The last axis of a welding robot turns a hollow tool flange. This gear drives it and lets a cable through.

Datum: rear face of the flange's bearing; forward is positive.
- Bearing inner ring: 60 mm bore, 13 mm wide. It is to be clamped between gear and flange.
- Pinion: 17 teeth, module 0.7, 20°, axis 43.75 mm away, teeth from −16 to −6.5 mm. Ratio about 6.35.
- Tool flange: rear face at +10.15 mm, six M4 screws on a 51 mm circle from 0°, reaching back to +3 mm; a 4 mm dowel at 90° reaches +4 mm.
- A 42 × 52 × 7 mm shaft seal turns with the gear on a fixed tube, whose track runs from −17 to −11.5 mm.
- A fixed liner inside is 39.2 mm across.
- Gear room: 82 mm across, floor at −16 mm.
- Peak torque 20 N m; gear play at most 0.03 mm.

Annual quantity: 400.

The ratio and centre distance call for 108 teeth of module 0.7. They are 8 mm wide and 77 mm over the tips, which fits the gear room. At 20 N m the tooth force is 20/0.0378 ≈ 530 N, and the root stress about 530/(8 × 0.7 × 0.45) ≈ 210 MPa. Case-hardened 16MnCr5 carries that and resists wear. The teeth are hobbed, hardened and ground, each 0.015 mm thin: half of the allowed play.

A ground 60 mm spigot centres the bearing, and a 68 mm shoulder backs its inner ring. The spigot is 10 mm long, shorter than the ring, so the flange's screws clamp the ring before the two parts touch.

The six threads and the dowel hole lie in the spigot's wall, between its outside and the 41 mm bore. That bore clears the liner. At the rear a 52 mm recess, 7 mm deep, holds the seal with its lip over the track.

CAD program (CadQuery, mm):

```python
"""J6 ring gear. Its axis is z, forward is +z, and the brief's datum, the bearing's rear face, lies at z = 67."""

import math
import cadquery as cq

BREAK = 0.5  # chamfer of turned edges
PITCH = {4: 0.7}
DRILL_POINT = 140


def polar(radius, angle):
    return (radius * math.cos(math.radians(angle)), radius * math.sin(math.radians(angle)))


def drilled(*steps):
    """A hole with a drill point, down from z = 0. Steps are (diameter, depth)."""
    points = [(0, 0)]
    level = 0
    for d, depth in steps:
        points += [(d / 2, -level), (d / 2, -depth)]
        level = depth
    point = steps[-1][0] / 2 / math.tan(math.radians(DRILL_POINT) / 2)
    points.append((0, -level - point))
    return cq.Workplane("XZ").polyline(points).close().revolve(360, (0, 0), (0, 1))


GROUND = 0.015


def tip(module, teeth):
    return module * (teeth + 2)


def tooth_gaps(module, teeth, start, end, backlash):
    """The gaps between involute teeth of 20 degrees; a tooth stands on +x."""
    m, pitch = module, module * teeth / 2
    base, root, top = pitch * math.cos(math.radians(20)), pitch - 1.25 * m, pitch + 1.1 * m

    def involute(r):
        return math.tan(math.acos(base / r)) - math.acos(base / r)

    def half_gap(r):
        return math.degrees((math.pi / 2 * m + backlash) / (2 * pitch) - involute(pitch) + involute(r))

    foot = max(base, pitch - 0.9 * m)
    middle = (2 * foot + top) / 3
    floor = min(half_gap(foot), math.degrees(0.42 * m / root))
    gap = (
        cq.Workplane("XY", origin=(0, 0, start - 0.1))
        .moveTo(*polar(foot, half_gap(foot)))
        .threePointArc(polar(middle, half_gap(middle)), polar(top, half_gap(top)))
        .lineTo(top + m, 0)
        .lineTo(*polar(top, -half_gap(top)))
        .threePointArc(polar(middle, -half_gap(middle)), polar(foot, -half_gap(foot)))
        .lineTo(*polar(root, -floor))
        .lineTo(*polar(root, floor))
        .close()
        .extrude(end - start + 0.2)
    )
    return cq.Compound.makeCompound(
        [gap.rotate((0, 0, 0), (0, 0, 1), 360 * (k + 0.5) / teeth).val() for k in range(teeth)]
    )


RING_FACE = 62
MODULE, TEETH, GEAR_START, GEAR_END = 0.7, 108, 52, 60
J6_BEARING = (60, 90, 13)  # crossed roller bearing
RING_SPIGOT_H = 5
J6_SEAT = RING_FACE + RING_SPIGOT_H
CABLE_BORE = 40  # for the torch cable
J6_INNER_SEAL = (42, 52, 7)
J6_JOINT = J6_SEAT + 10
FLANGE_CIRCLE = 51
FLANGE_DOWEL = polar(25.5, 90)

tip_r = tip(MODULE, TEETH) / 2
shoulder_r = 68 / 2
spigot_r = J6_BEARING[0] / 2
bore_r = (CABLE_BORE + 1) / 2
seal_r = J6_INNER_SEAL[1] / 2
seal_end = GEAR_START + J6_INNER_SEAL[2]

# half section of the turned blank; every square edge is broken
blank = (
    cq.Workplane("XZ")
    .polyline([
        (tip_r - BREAK, GEAR_START), (tip_r, GEAR_START + BREAK),
        (tip_r, GEAR_END - BREAK), (tip_r - BREAK, GEAR_END),
        (shoulder_r, GEAR_END),
        (shoulder_r, J6_SEAT - BREAK), (shoulder_r - BREAK, J6_SEAT),
        (spigot_r, J6_SEAT),
        (spigot_r, J6_JOINT - BREAK), (spigot_r - BREAK, J6_JOINT),
        (bore_r + BREAK, J6_JOINT), (bore_r, J6_JOINT - BREAK),
        (bore_r, seal_end + BREAK), (bore_r + BREAK, seal_end),
        (seal_r, seal_end),
        (seal_r, GEAR_START + BREAK), (seal_r + BREAK, GEAR_START),
    ])
    .close()
    .revolve(360, (0, 0), (0, 1))
)

# flange screws, M4
screw = drilled((4, 10.5), (4 - PITCH[4], 10.5 + 2 * PITCH[4])).val()
screws = (
    cq.Workplane("XY", origin=(0, 0, J6_JOINT))
    .polarArray(FLANGE_CIRCLE / 2, 0, 360, 6)
    .eachpoint(lambda loc: screw.moved(loc), True)
)

# flange dowel
dowel = drilled((4, 7)).translate((*FLANGE_DOWEL, J6_JOINT))

result = (
    blank
    .cut(screws)
    .cut(dowel)
    .cut(cq.Workplane(obj=tooth_gaps(MODULE, TEETH, GEAR_START, GEAR_END, GROUND)))
)
```
